Swinging finger of a pneumatic gripper. Datum: its pivot, with the finger upright.

- Pivot pin 6 m6; side room 12.2 mm.
- A 6 mm roller drives it, 11 mm inboard, moving from 11.6 mm below the pivot to 11.1 mm above. This must turn it 91.5°, from 1.5° past upright to flat outward.
- A downward 97 N at the roller must give 2.27 N·m when upright, after a tenth is lost to friction.
- The roller's fork is 5.5 mm wide inside and 10 mm outside. A 9.95 mm rod stands 22.5 mm inboard; it ends 4 mm below the roller's axis, under the fork's middle, which is 8.2 mm wide and 8 mm high.
- A roof's edge lies 6.5 mm inboard and 17.5 mm up; keep the gap under it small at every angle.
- A floor lies 17 mm down. On it stands a cover, 10 mm high, from 0.5 mm inboard outward; its inner top corner is cut off 4 mm at 45°.
- Jaws: section 10 × 12 mm, M5 threads 6 and 18 mm from the tip, seat beginning above 21 mm. Tip at most 50 mm up.
- Highest gripping load: 246 N at the roller, 106 N at 30 mm.
- 12,000 yearly.

The roller's line contact needs hard flanks, and 12,000 pieces a year should pay for a mould. The finger is metal injection moulded in 420 stainless. Pivot, slot and threads are machined soft; then it is hardened and ground.

A slot aimed at the pivot would give a lever of 22 mm. Set at 36° to the blade and 2.5 mm past the pivot, it gives 26 mm, and 97 N × 26 mm × 0.9 = 2.27 N·m.

The root is a lobe of 18 mm radius about the pivot, so the gap at the roof's edge stays about 0.7 mm until the finger is 85° open. Round the slot the root thins to a 5 mm tongue for the fork; past 85° this comes under the edge, and the gap beside the tongue grows to about 1.7 mm. The horn below the slot reaches only 17 mm, to pass the rod, and sees about 92 MPa.

The blade is 45.5 mm long. Pockets in both sides leave a 4 mm web, with thicker metal round the jaw threads.

CAD program (build123d, mm):

```python
"""Finger, lying flat with its pivot on the z axis: the blade, upright in use, points along +y, and the gripping side looks inboard, toward -x."""

import math
from collections import namedtuple
from build123d import *

HoleSize = namedtuple("HoleSize", "d depth drill drill_depth mouth pitch", defaults=[0])
EDGE = 0.3  # broken edges
DRAFT = 0.5  # degrees, on moulded outlines
PIVOT_X = 22.5
ROLLER_X = 11.5
SLOT_ANGLE = 36  # between a finger's cam slot and its blade
SLOT_OFFSET = 2.5  # the slot aims past the pivot, which lengthens the lever where the fingers grip
CAM_ARM = PIVOT_X - ROLLER_X
BLADE_L, BLADE_T, TIP_R = 45.5, 10, 1
FINGER_W = 12
JAW_SEAT = 24  # ground length of the blade, on which the user's jaw is screwed
JAW_HOLES = (BLADE_L - 6, BLADE_L - 18)
JAW_THREAD = HoleSize(5, BLADE_T, 4.2, BLADE_T, 5.4, 0.8)  # M5, right through
POCKET_W, POCKET_RIM, BOSS_R, BOSS_END = 5.6, 2.2, 4.5, 3.9
POCKET_WEB, TIP_WEB, LOBE_WEB = 4, 6, 5  # metal left between the pockets of the two sides
EJECTOR_D, EJECTOR_DEEP = 2, 0.15  # flats for the mould's ejector pins, on the bosses of one side
POCKET_CORNER, POCKET_R, STEP_R, POCKET_DRAFT = 0.7, 0.5, 0.2, 1  # the pockets' corners are rounded against quench cracks
LOBE_R, HUB_R, ROOT_R, HORN_R, HEEL_R = 18, 6.3, 1.5, 0.6, 3
HEEL_ANGLE, HEEL_REACH = 45, 17  # the horn below the cam slot; it is shorter than the lobe, to swing past the rod
LOBE_POCKET_CORNER = (-5.5, -0.5)
TONGUE_T = 5
RELIEF_R, RELIEF_FLARE = 4.5, 40  # room for the roller's fork
CAM_SLOT_W = 6.05
CAM_SLOT_END, RUN_OUT_D = 9.7, 6.2  # the slot ends in a round relief, where the wheel runs out; the roller comes in to 10.7 and stays on the flanks
FINGER_BORE = 6.03  # runs on a 6 m6 pin
SIDE_STOCK, SEAT_STOCK, CORED_BORE, CORED_SLOT, CORED_JAW = 0.15, 0.1, 5.6, 5.5, 3.7  # as moulded
PIVOT_MOUTH = 6.6
ON_BASE = (Align.CENTER, Align.CENTER, Align.MIN)
HANGING = (Align.CENTER, Align.CENTER, Align.MAX)


def tan(degrees):
    return math.tan(math.radians(degrees))


def mouth(at, outward):
    """Where a hole starts, on a face that looks toward outward."""
    return Plane(at, z_dir=outward).location


def half_section(*corners):
    """Half of a round piece, from its (diameter, z) corners."""
    with BuildSketch(Plane.XZ) as half:
        with BuildLine():
            Polyline(*[(d / 2, z) for d, z in corners], close=True)
        make_face()
    return half.sketch


def through_hole(d, length, mouth_d):
    """A hole down from the origin, countersunk at both ends."""
    sink = (mouth_d - d) / 2
    with BuildPart() as cutter:
        revolve(half_section((0, 0), (mouth_d, 0), (d, -sink), (d, sink - length), (mouth_d, -length), (0, -length)), Axis.Z)
    return cutter.part


CAM = Rotation(0, 0, 270 - SLOT_ANGLE) * Pos(0, -SLOT_OFFSET)
MOULDED_HALF = FINGER_W / 2 + SIDE_STOCK


def cam_slot(width):
    with BuildSketch() as slot:
        with Locations(CAM), Locations((CAM_SLOT_END + LOBE_R / 2, 0)):
            SlotCenterToCenter(LOBE_R, width)
    return slot.sketch


def finger_outline():
    """At the parting: blade, hub, and the lobe that keeps the gap under the roof's edge small as the finger turns."""
    flank = [(Rotation(0, 0, 270 - HEEL_ANGLE) * Pos(along, HUB_R)).position for along in (0, math.sqrt(HEEL_REACH**2 - HUB_R**2))]
    step = [(CAM * Pos(math.sqrt(r**2 - SLOT_OFFSET**2), 0)).position for r in (LOBE_R, HEEL_REACH)]
    with BuildSketch() as outline:
        with BuildLine():
            ThreePointArc((0, LOBE_R), (-LOBE_R, 0), step[0])
            Line(*step)
            RadiusArc(step[1], flank[1], -HEEL_REACH)
            Line(flank[1], flank[0])
            ThreePointArc(flank[0], (HUB_R, 0), (0, HUB_R))
            Line((0, HUB_R), (0, LOBE_R))
        make_face()
        Rectangle(BLADE_T + 2 * SEAT_STOCK, BLADE_L, align=(Align.CENTER, Align.MIN))
        add(cam_slot(CORED_SLOT), mode=Mode.SUBTRACT)
        fillet(outline.vertices().group_by(Axis.Y)[-1], TIP_R)
        fillet([v for v in outline.vertices() if 0 < v.Y < LOBE_R], ROOT_R)
        horns = outline.vertices().sort_by(Axis.Y)[:3]  # the lowest is the heel
        fillet(horns[1:], HORN_R)
        fillet(outline.vertices().sort_by(Axis.Y)[0], HEEL_R)
    return outline.sketch


def fork_relief():
    """Where the root is thinned to a tongue."""
    nearest = math.sqrt(CAM_ARM**2 - SLOT_OFFSET**2)  # the roller's place at mid-swing
    with BuildSketch() as relief:
        with BuildLine():
            nose = CenterArc((nearest, 0), RELIEF_R, 180, 90 - RELIEF_FLARE)
            flare = PolarLine(nose @ 1, LOBE_R, direction=nose % 1)
            back = Line(nose @ 0, (nearest - RELIEF_R, LOBE_R))
            Polyline(back @ 1, (2 * LOBE_R, LOBE_R), flare @ 1)
        make_face()
    return relief.sketch.moved(CAM)


def jaw_cores(length):
    """The two drafted pins that core the jaw holes; their tips stand just past the gripping side."""
    with BuildPart() as cores:
        with Locations(*[mouth((-BLADE_T / 2 - 1.5, y, 0), (1, 0, 0)) for y in JAW_HOLES]):
            Cone(CORED_JAW / 2, CORED_JAW / 2 + length * tan(DRAFT), length, align=ON_BASE)
    return cores.part


def pocket(plan, web):
    """A drafted recess in the finger's upper side, down to a web of that thickness."""
    with BuildPart() as recess:
        extrude(plan.moved(Pos(0, 0, MOULDED_HALF + 1)), MOULDED_HALF + 1 - web / 2, dir=(0, 0, -1), taper=POCKET_DRAFT)
        fillet(recess.edges().group_by(Axis.Z)[0], POCKET_R)
    return recess.part


def blade_pocket():
    """The long recess in the blade. Its floor rises round both jaw threads, and steps down again under the tip."""
    step = BLADE_L - BOSS_END
    with BuildSketch() as plan:
        with Locations((0, BLADE_L - POCKET_RIM)):
            Rectangle(POCKET_W, BLADE_L - POCKET_RIM - HUB_R, align=(Align.CENTER, Align.MAX))
        fillet(plan.vertices(), POCKET_CORNER)
    with BuildSketch(Plane.YZ) as floor:
        with Locations(*[(y, 0) for y in JAW_HOLES]):
            Circle(BOSS_R)
        with Locations((step, 0)):
            Rectangle(BOSS_END, FINGER_W, align=(Align.MIN, Align.CENTER), mode=Mode.SUBTRACT)
            Rectangle(BOSS_END, TIP_WEB, align=(Align.MIN, Align.CENTER))
        Rectangle(BLADE_L, POCKET_WEB, align=(Align.MIN, Align.CENTER))
        *hollows, crest = [v for v in floor.vertices().sort_by(Axis.Y) if HUB_R < v.X < step + 1 and v.Y > 1]
        fillet(hollows, POCKET_CORNER)
        fillet(crest, STEP_R)
    with BuildPart() as recess:
        extrude(plan.sketch.moved(Pos(0, 0, MOULDED_HALF + 1)), MOULDED_HALF, dir=(0, 0, -1), taper=POCKET_DRAFT)
        extrude(floor.sketch, BLADE_T, both=True, mode=Mode.SUBTRACT)
        walls = recess.faces().filter_by(lambda f: f.bounding_box().max.Z > MOULDED_HALF)
        fillet([e for f in walls for e in f.edges() if e.bounding_box().max.Z < MOULDED_HALF], POCKET_R)
    return recess.part


def finger_moulding():
    """The finger as it leaves the sintering furnace."""
    with BuildSketch() as lobe_plan:
        Circle(LOBE_R - POCKET_RIM)
        with Locations(LOBE_POCKET_CORNER):
            Rectangle(LOBE_R, LOBE_R, align=(Align.MAX, Align.MIN), mode=Mode.INTERSECT)
        fillet(lobe_plan.vertices(), ROOT_R)
    with BuildPart() as moulding:
        extrude(finger_outline(), MOULDED_HALF, dir=(0, 0, 1))
        draft(moulding.faces().filter_by(lambda f: abs(f.normal_at().Z) < 0.5), Plane.XY, DRAFT)
        add(pocket(fork_relief(), TONGUE_T), mode=Mode.SUBTRACT)
        chamfer(moulding.edges().group_by(Axis.Z)[-1], EDGE + SIDE_STOCK)  # leads the finger into its side room
        add(blade_pocket(), mode=Mode.SUBTRACT)
        add(pocket(lobe_plan.sketch, LOBE_WEB), mode=Mode.SUBTRACT)
        mirror(about=Plane.XY)
        with Locations(*[(0, y, EJECTOR_DEEP - BOSS_R) for y in JAW_HOLES]):
            Cylinder(EJECTOR_D / 2, 2 * EJECTOR_DEEP, align=HANGING, mode=Mode.SUBTRACT)
        with Locations((0, 0, MOULDED_HALF)):
            add(through_hole(CORED_BORE, 2 * MOULDED_HALF, PIVOT_MOUTH + 2 * SIDE_STOCK), mode=Mode.SUBTRACT)
        add(jaw_cores(BLADE_T + 3), mode=Mode.SUBTRACT)
    return moulding.part


with BuildPart() as finger:
    add(finger_moulding())
    Box(4 * BLADE_L, 4 * BLADE_L, FINGER_W, mode=Mode.INTERSECT)  # ground sides
    with GridLocations(2 * BLADE_T, 0, 2, 1), Locations((0, BLADE_L)):  # ground jaw seats
        Box(BLADE_T, 2 * JAW_SEAT, 2 * FINGER_W, mode=Mode.SUBTRACT)
    Hole(FINGER_BORE / 2)
    extrude(cam_slot(CAM_SLOT_W), FINGER_W, both=True, mode=Mode.SUBTRACT)
    with Locations(CAM * Pos(CAM_SLOT_END, 0)):
        Hole(RUN_OUT_D / 2)
    with Locations(*[mouth((BLADE_T / 2, y, 0), (1, 0, 0)) for y in JAW_HOLES]):
        add(through_hole(JAW_THREAD.d, BLADE_T, JAW_THREAD.mouth), mode=Mode.SUBTRACT)

result = finger.part
```
